Three hollow stainless shafts in a surveying instrument each carry a stack of rings that must stay clamped against a shoulder. Design one nut for all three.

Shaft thread: M20 × 1, reaching 4.5 mm beyond the stack on two shafts and 4 mm on the third.

Stack face: flat, at least from 10.3 to 13.2 mm radius.

Neighbours: screw heads, fitted after the nut, stand from 14.5 mm radius outward. On one shaft a glass cell 31 mm across covers the end, 4.5 mm above the stack's face.

Load: 50 N from a 3 g jolt plus 40 N of bearing preload, along the shaft.

Access: the spanner comes from the shaft's end only. The nut must come off again after years in service.

Quantity: 1,500 a year.

Space settles most of this nut. An outside diameter of 27 mm covers the stack's face and stays 1 mm inside the screw heads. A height of 4 mm leaves 0.5 mm under the glass cell and still gives four turns of thread. The 90 N load is trivial for them.

A spanner from the end needs something to grip, so two flats, 24 mm apart, are milled over the upper 2.1 mm. The wall there is still 2 mm outside the thread. The lower 1.9 mm stays fully round, so the clamping face is an unbroken ring and presses the stack evenly.

Brass C360 runs on a stainless thread without seizing, which stainless on stainless might do. It is turned, with the face and the thread cut in one chucking so that they are square to each other.

Nothing in the nut's shape keeps it from working loose, so its thread gets a drop of low-strength thread locker at assembly. The spanner can still break that bond years later.

The part in OpenSCAD (millimetres):

```openscad
// Ring nut.

$fn = 96;

eps = 0.01;

NUT_H = 4;
NUT_BORE_R = 10;  // M20 x 1
NUT_R = 13.5;
NUT_CHAMFER = 0.3;
NUT_FLATS = 24;
NUT_RIM = 1.9;

// The nut's section through (r, z)
module half_section() {
    polygon([
        [NUT_BORE_R, 0],
        [NUT_R - NUT_CHAMFER, 0],
        [NUT_R, NUT_CHAMFER],
        [NUT_R, NUT_H - NUT_CHAMFER],
        [NUT_R - NUT_CHAMFER, NUT_H],
        [NUT_BORE_R, NUT_H]
    ]);
}

module nut() {
    difference() {
        rotate_extrude() half_section();

        // Wrench flats, above the rim
        for (a = [0, 180])
            rotate([0, 0, a])
                translate([NUT_FLATS / 2, -10, NUT_RIM])
                    cube([15 - NUT_FLATS / 2, 20, NUT_H - NUT_RIM + eps]);
    }
}

nut();
```
